Design the tyre for a four-wheeled toy robot of 1.3 kg that turns on the spot by scrubbing its tyres on boards and carpet, and so needs a friction near 0.8 and a chunky off-road look. The axle runs 51 mm above the floor; from the tyre's middle plane, outward positive, the rim has a seat of 81.7 mm diameter from -21.5 to -19.3 mm, with an 84.8 mm flange inboard of it, and a seat of about 54.5 mm from 5 to 21.5 mm, closed by a 58.8 mm flange. The hull stands at -27 mm, a guard at +29 mm and 53 mm from the axis; one wheel may pass 0.40 N m or take a 100 N knock, and 120,000 tyres are needed a year.

Grip and a soft landing call for a rubbery skin, and low mass for a hollow one. I mould it in TPE with a 1.1 mm wall that follows the tread blocks inside and out; the inboard sidewall, which carries a bead, is thicker, up to about 4 mm.

The tyre is 102 mm across and 48 mm wide, with a crown that falls 2.4 mm to each shoulder. Twelve blocks, separated by zigzag grooves 3.4 mm deep, run down the sidewalls, and each carries two lugs. Six slides form the tread: each draws two grooves, which lie 15° off its pull and flare by 16° a side.

The core inside reaches a radius of about 48 mm, and the tyre must be stripped off it. Through an 80 mm inboard opening that takes about 20 % of stretch; through one as small as the outer bead it would take 80 %.

The beads are moulded at 80 and 53.5 mm and stretch by about 2 % onto their seats, without cement; whether that grip passes 0.40 N m is to be tested. The outer bead is 10 mm wide.

The model, in build123d:

```python
"""Tyre."""

import cmath
import math
from functools import cache
from build123d import *

PLAN, SIDE, FRONT = Plane.XY, Plane.XZ, Plane.YZ  # SIDE looks from the right: its heights are -y
TYRE_R, TYRE_W, TYRE_WALL = 51, 46, 1.1
TREAD_BLOCKS, TREAD_DEPTH, CROWN_DROP = 12, 3.4, 2.4  # the crown falls so far to each shoulder
GROOVE, GROOVE_W, GROOVE_FLARE = [(0, 13.5), (-7.6, 8)], 5.2, 16  # half of its zigzag, along and across the tread
GROOVE_AT = 180 / TREAD_BLOCKS  # a block's middle lies on x
BLOCK_R, BLOCK_PROUD = 39.5, 0.9  # the blocks run down the sidewall to that radius
LUG_SIZE, LUG_H, LUG_ANGLES = (7, 4.6), 1.7, (1.4, 11)  # from a groove
POCKET_R, POCKET_SIZE, POCKET_DEPTH = 34.4, (3.4, 9), 0.8  # in the sidewall, one under each block
BEAD_R, BEAD_Z, BEAD_GRIP, FLANGE_R = 27, 21.5, 0.25, 29.4
INNER_BEAD_R, BEAD_W = 40, 10  # the inboard opening lets the tyre off its core


def tan(degrees):
    return math.tan(math.radians(degrees))


def both(half):
    """An outline from its half, mirrored about its first axis."""
    return [*half, *[(p[0], -p[1], *p[2:]) for p in half[::-1] if p[1]]]


def span(u0, u1, v0, v1, r=0):
    return [(u0, v0, r), (u1, v0, r), (u1, v1, r), (u0, v1, r)]


def around(at, long, wide, r=0):
    return span(at[0] - long / 2, at[0] + long / 2, at[1] - wide / 2, at[1] + wide / 2, r)


def inset(corners, by):
    """The outline with its edges moved inward, all alike or each by its own amount."""
    p = [complex(*c[:2]) for c in corners]
    by = by if isinstance(by, list) else [by] * len(p)
    way = math.copysign(1, sum((a.conjugate() * b).imag for a, b in zip(p, p[1:] + p[:1])))
    normals = [1j * way * (b - a) / abs(b - a) for a, b in zip(p, p[1:] + p[:1])]
    moved = []
    for k, c in enumerate(corners):
        m, n = normals[k - 1], normals[k]
        turn = (m.conjugate() * n).imag
        q = p[k] + 1j * (by[k] * m - by[k - 1] * n) / turn
        r = max(c[2] - math.copysign(1, turn * way) * by[k], 0.2) if len(c) > 2 and c[2] else 0
        moved.append((q.real, q.imag, r))
    return moved


def stroke(points, wide):
    """The outline of a line of that width through the points."""
    p = [complex(*c) for c in points]
    ways = [(b - a) / abs(b - a) for a, b in zip(p, p[1:])]
    mitres = [1j * wide * (a + b) / abs(a + b) ** 2 for a, b in zip(ways[:1] + ways, ways + ways[-1:])]
    return [(q.real, q.imag) for s in (1, -1) for q in [c - s * m for c, m in zip(p, mitres)][::s]]


def outline(corners, plane=PLAN, height=0):
    """The closed wire through the corners, with an arc at each that has a radius."""
    p = [complex(*c[:2]) for c in corners]
    runs = []
    for k, c in enumerate(corners):
        a, b = (q / abs(q) for q in (p[k - 1] - p[k], p[(k + 1) % len(p)] - p[k]))
        r, half = c[2] if len(c) > 2 else 0, abs(cmath.phase(a / b)) / 2
        run = [a * r / math.tan(half), (a + b) / abs(a + b) * (r / math.sin(half) - r), b * r / math.tan(half)] if r else [0]
        runs.append([plane.from_local_coords(((p[k] + q).real, (p[k] + q).imag, height)) for q in run])
    edges = []
    for run, after in zip(runs, runs[1:] + runs[:1]):
        edges += [Edge.make_three_point_arc(*run)] if len(run) > 1 else []
        edges.append(Edge.make_line(run[-1], after[0]))
    return Wire(edges)


def prism(corners, start, end, draft=0, plane=PLAN, wall=0):
    """A sketch extruded from one height to another, narrowing by its draft (one angle, or one for each edge)."""
    first = inset(corners, wall) if wall else corners
    if not draft:
        return Solid.extrude(Face(outline(first, plane, start)), plane.z_dir * (end - start))
    drafts = draft if isinstance(draft, list) else [draft] * len(corners)
    last = inset(first, [tan(d) * abs(end - start) for d in drafts])
    return Solid.make_loft([outline(first, plane, start), outline(last, plane, end)], ruled=True)


def peg(at, d, start, end, draft=0, plane=PLAN):
    """A round boss or hole of diameter d at its start, narrowing by its draft."""
    base = Plane(plane.from_local_coords((at[0], at[1], start)), x_dir=plane.x_dir, z_dir=plane.z_dir * math.copysign(1, end - start))
    long = abs(end - start)
    return Solid.make_cone(d / 2, d / 2 - tan(draft) * long, long, base) if draft else Solid.make_cylinder(d / 2, long, base)


def turned(corners, plane=PLAN):
    """A section of radii and heights, revolved about the plane's normal."""
    return Solid.revolve(Face(outline(corners, Plane(plane.origin, x_dir=plane.x_dir, z_dir=-plane.y_dir))), 360, Axis(plane.origin, plane.z_dir))


def union(first, *others):
    return Part(Part(first.solids()).fuse(*others).solids())


def less(first, *others):
    return Part(Part(first.solids()).cut(*others).solids())


def crowned(crown, half, corner, foot):
    """A ring with a round crown and round shoulders, from the radius foot outward."""
    with BuildSketch(SIDE, mode=Mode.PRIVATE) as section:
        with BuildLine():
            ThreePointArc((crown - CROWN_DROP, -half), (crown, 0), (crown - CROWN_DROP, half))
            Polyline((crown - CROWN_DROP, half), (foot, half), (foot, -half), (crown - CROWN_DROP, -half))
        make_face()
        fillet(section.vertices().group_by(Axis.X)[-1], corner)
    return Solid.revolve(section.sketch.face(), 360, Axis.Z)


def round_tyre(shape, turn=0):
    """A copy for each tread block."""
    return [Rot(0, 0, turn + 360 * k / TREAD_BLOCKS) * shape for k in range(TREAD_BLOCKS)]


def tread_groove(wall=0):
    """It is narrowest under its floor, and widens both toward the tread and down the sidewall."""
    zigzag, waist = stroke(both([(0, TYRE_W), *GROOVE]), GROOVE_W), TYRE_R - LUG_H - TREAD_DEPTH - CROWN_DROP
    return union(*[prism(zigzag, waist, end, -GROOVE_FLARE, FRONT, -wall) for end in (TYRE_R + 1, BLOCK_R - 3)])


@cache
def tyre_form(wall=0):
    """Carcass and tread blocks; with a wall, their hollow, which keeps the wall even."""
    crown, half = TYRE_R - LUG_H - wall, TYRE_W / 2 - wall
    blocks = less(crowned(crown, half + BLOCK_PROUD, 1.6 - wall, BLOCK_R + wall), *round_tyre(tread_groove(wall), GROOVE_AT))
    return union(crowned(crown - TREAD_DEPTH, half, 3 - wall, BEAD_R - 3), *blocks.solids())


def tyre_room():
    """The hollow with both bead openings, and the seats for the outer and the inboard flange."""
    lip, far = BEAD_Z - BEAD_W, TYRE_W / 2 + 2
    outer = [(BEAD_R - BEAD_GRIP, BEAD_Z), (BEAD_R - BEAD_GRIP, lip + 0.4), (BEAD_R, lip), (BEAD_R + 1.2, lip), (BEAD_R + 1.5, BEAD_Z - 2), (FLANGE_R + 0.9, BEAD_Z - 2), (FLANGE_R + 2.2, far - 2.5), (FLANGE_R + 2.2, far)]
    inner = [(INNER_BEAD_R, -far), (INNER_BEAD_R, 2 - BEAD_Z), (INNER_BEAD_R + 2.6, 2 - BEAD_Z), (TYRE_R, -BEAD_Z), (TYRE_R, -far)]
    beads = [turned([*outer, (BEAD_R - BEAD_GRIP, far)]), turned(inner)]
    seats = [turned([(0, BEAD_Z), (FLANGE_R + 0.3, BEAD_Z), (FLANGE_R + 1.3, far), (0, far)]), turned([(0, -BEAD_Z), (INNER_BEAD_R + 2.6, -BEAD_Z), (INNER_BEAD_R + 3.4, -far), (0, -far)])]
    hollow = less(tyre_form(TYRE_WALL), *beads, *round_tyre(sidewall_pocket(TYRE_WALL)))
    return union(hollow, peg((0, 0), 2 * (BEAD_R - BEAD_GRIP), -far, far), peg((0, 0), 2 * INNER_BEAD_R, -far, 3 - BEAD_Z), *seats)


def sidewall_pocket(wall=0):
    return prism(around((POCKET_R, 0), *POCKET_SIZE), TYRE_W / 2 - POCKET_DEPTH - wall, TYRE_W / 2 + 0.2, -25, wall=-wall / 2)


lugs = [Rot(0, 0, a) * prism(around((0, 0), *LUG_SIZE), TYRE_R - LUG_H - 0.4, TYRE_R - 0.06, 22, FRONT) for a in LUG_ANGLES]
with BuildPart() as tyre:
    add(tyre_form())
    with PolarLocations(0, TREAD_BLOCKS, GROOVE_AT):
        add(lugs)
    with PolarLocations(0, TREAD_BLOCKS):
        add(sidewall_pocket(), mode=Mode.SUBTRACT)
    add(tyre_room(), mode=Mode.SUBTRACT)

result = tyre.part
```
